Two plates box in a folding hinge on a drone. They need spacing apart, and one of the spacers must also stop the hinge's swinging cheeks when the aircraft lands.

- Inner faces of the plates: 35 mm apart. Each plate is 2 mm thick.
- An M3 x 8 screw comes through each plate into the part.
- At the stop, flat heels come to rest 3 mm from the part's axis, on either side of it.
- Landing load: two heels on the same side, 262 N each, centred 14 mm either way from mid-length.
- One part should serve both as stop and as plain spacer.
- Damp and grit.
- 360 a year.

Each heel presses 3.5 mm from a plate, right where the post is drilled for its screw, so that hollow section has to carry the bending. The bending moment is 262 x 3.5 = 917 N mm. A 6 mm rod with a 3 mm thread has a section modulus of about 20 mm³, which gives 46 MPa. Any common structural aluminium takes that easily; 7075-T6 is chosen because it is hard enough to resist denting by the heels. It is anodised, since bare 7075 pits in the damp.

The diameter follows from the stop faces, 3 mm each side of the axis. The length is 35 mm between faces turned square, since these set the plates parallel.

Both ends are tapped M3, 7 mm deep. The screws reach 6 mm past the plates, so they tighten before they bottom. The middle stays solid. A 0.3 mm chamfer keeps burrs off the outer rims of the seats. At a sharp mouth, tapping can raise a burr that holds the plate off its seat, so both tapped holes are countersunk to 3.6 mm diameter. Bar turning makes it complete, with the second end faced and tapped after turning it round.

CAD program (FreeCAD, mm):

```python
"""Plate post."""

import FreeCAD as App
import Part
from FreeCAD import Vector

SIDES = (1, -1)
Z = Vector(0, 0, 1)
M3 = 3
LEAD_IN = 0.3
POST_D = 6
PLATE_Z = 17.5  # inner face of both hinge plates
PIN_TAP = 7


def peg(start, way, d, length):
    return Part.makeCylinder(d / 2, length, start, way)


def mouth(start, way, d, size=LEAD_IN):
    """The countersink of a bore."""
    return Part.makeCone(d / 2 + size, d / 2, size, start, way)


post = peg(Z * -PLATE_Z, Z, POST_D, 2 * PLATE_Z)
post = post.makeChamfer(LEAD_IN, [e for e in post.Edges if isinstance(e.Curve, Part.Circle)])
for k in SIDES:
    post = post.cut(peg(Z * (k * PLATE_Z), Z * -k, M3, PIN_TAP))
    post = post.cut(mouth(Z * (k * PLATE_Z), Z * -k, M3))  # keeps the tap's burr off the seat

result = post.removeSplitter()
Part.show(result)
```
